- Purpose: to throw UV-C light back into the room from the end plate of a lamp cassette with two tubes.
- Datum: the cassette's turning axis; x across, y toward the lamps.
- The end plate is 132 mm wide. Its lamp-side edge runs from x = ±66, y = 19 to x = ±20, y = 47, with rounded corners.
- M3 threads in the plate at x = ±29, y = 35 and x = ±54, y = 19.
- A cable bush of 10 mm radius sits on the axis; a reflector sheet crosses with its lamp-side face at y = 7.
- An M4 screw tip may stand out of the plate at x = 0, y = 20.5.
- No load but its own weight. Hands come near it when tubes are changed.
- 1200 a year.

Polished aluminium is the choice because it reflects UV-C well, where polished stainless steel returns only about a third. As a separate liner it can be polished flat and replaced when it dulls, while the plate behind carries the load.

With no load, 0.5 mm sheet is enough. The outline follows the end plate 0.4 to 1 mm inside its edge, so no thin rim sticks out. It starts at y = 11, clear of the cable bush and of the reflector, and covers 130 x 35.5 mm.

Such thin sheet lies flat only if its rim is held, so four M3 screws sit 5 to 6 mm inside the sloping edges. Their holes are 3.4 mm. A fifth hole of 5.5 mm lets the M4 screw's tip through, which would otherwise lift the sheet.

The blank is laser cut. A router breaks its edge by 0.2 mm on the lamps' side, where fingers come, then it is polished and thinly anodised.

The model, in CadQuery:

```python
"""End mirror. Lines the end plate on the lamps' side; four screws hold its rim.
The origin is on the cassette's turning axis. The tubes lie toward -y here, so the brief's y changes its sign.
The face at z = 0 looks at the lamps; the other lies on the end plate."""

import cadquery as cq

END_MIRROR_T, END_SCREWS = 0.5, ((29, -35), (54, -19))
PIVOT_HOLES_R = 20.5


def pair(x, y):
    return [(-x, y), (x, y)]


CLEAR = {3: 3.4, 5: 5.5}  # ISO 273, medium
END_HOLES = [p for at in END_SCREWS for p in pair(*at)]

liner = (
    cq.Workplane("XY")
    .polyline([(-65, -11), (-65, -19), (-20, -46.5), (20, -46.5), (65, -19), (65, -11)])
    .close()
    .extrude(END_MIRROR_T)
)
liner = liner.edges("|Z").edges("<Y").fillet(12)
liner = liner.edges("|Z").edges(">>Y[-2]").fillet(6)
liner = liner.edges("|Z").edges(">Y").fillet(1)

liner = (
    liner.faces(">Z")
    .workplane(origin=(0, 0, 0))
    .pushPoints(END_HOLES)
    .hole(CLEAR[3])
    .pushPoints([(0, -PIVOT_HOLES_R)])
    .hole(CLEAR[5])
)

result = liner
```
